Three identical floats fill gaps beside the bulkheads of an underwater vehicle, 75 a year. Each should lift at least 1.3 N in sea water, down to 300 m.

Datum: the middle between two screw holes in the bulkhead's upright face. The holes lie 13 mm to either side on a level line, and their M4 screws reach 10 mm past the face. The frame's side plate is flat and lies 32.5 mm from the datum, to the left in some places and to the right in others. On the opposite side, cable fittings begin at 38 mm.

In two places there is 14 mm free above the screw line and 22 mm below, but in one of them another float leaves only 8 mm above, along the side plate. In the third place the float may be turned over: 14 mm below and 22 mm above are safe there too. Away from the bulkhead, 108 mm is free.

One shape has to serve three places, left and right, upright and turned over. So the block is symmetrical about the middle of its width, and only its thickness is divided unequally: 10 mm on one side of the screw line and 20 on the other. Where only 8 mm is free above, that is 2 mm too much, so the block must be cut back there.

At 105 x 65 x 30 mm it holds about 0.2 litres. In foam of 250 kg/m³ that lifts 0.2 x 0.775 x 9.81 = 1.5 N. The long edge of the block lies along the side plate.

Screws would tear out of foam, so two stainless inserts are bonded into the end face. Their holes are 8.2 mm across and 11 deep. The inserts are 8 long, and the rest gives the screws' tips room. The block is routed from a slab, drilled in a jig, rounded by 5 mm on its edges and painted.

CAD program (build123d, mm):

```python
"""Block float. The origin is the datum and X points away from the bulkhead; Z points down in the first two places and up in the third."""

from build123d import *

SIDES = (-1, 1)  # starboard, port
INSERT_D, INSERT_L = 8, 8
TRIM_EDGE = 5
BLOCK = (105, 65, 30)
BLOCK_INSERTS = (10, 13)


def spot(at, way, across=None):
    return Plane(origin=at, x_dir=across, z_dir=way).location


BLOCK_FEET = [spot((0, s * BLOCK_INSERTS[1], 0), (-1, 0, 0)) for s in SIDES]


def corner_treated(sketch, points):
    """Rounds ("R4") or chamfers ("C1") the corners that say so."""
    for x, y, how in (p for p in points if len(p) > 2):
        corner = sketch.vertices().sort_by_distance((x, y, 0))[0]
        (fillet if how[0] == "R" else chamfer)(corner, float(how[1:]))


def outline(points, plane=Plane.XY):
    with BuildSketch(plane) as shape:
        Polygon(*[p[:2] for p in points], align=None)
        corner_treated(shape, points)
    return shape.sketch


def rounded(points, r):
    return [(*p, f"R{r}") for p in points]


def drilled(spots, d, depth):
    with Locations(*spots):
        Cylinder(d / 2, depth, align=(Align.CENTER, Align.CENTER, Align.MAX), mode=Mode.SUBTRACT)


def block_outline():
    length, half = BLOCK[0], BLOCK[1] / 2
    return outline(rounded([(0, -half), (length, -half), (length, half), (0, half)], TRIM_EDGE + 1))


with BuildPart() as body:
    extrude(Pos(0, 0, -BLOCK_INSERTS[0]) * block_outline(), BLOCK[2], dir=(0, 0, 1))
    fillet(body.edges().filter_by(Plane.XY), TRIM_EDGE)
    drilled(BLOCK_FEET, INSERT_D + 0.2, INSERT_L + 3)

result = body.part
```
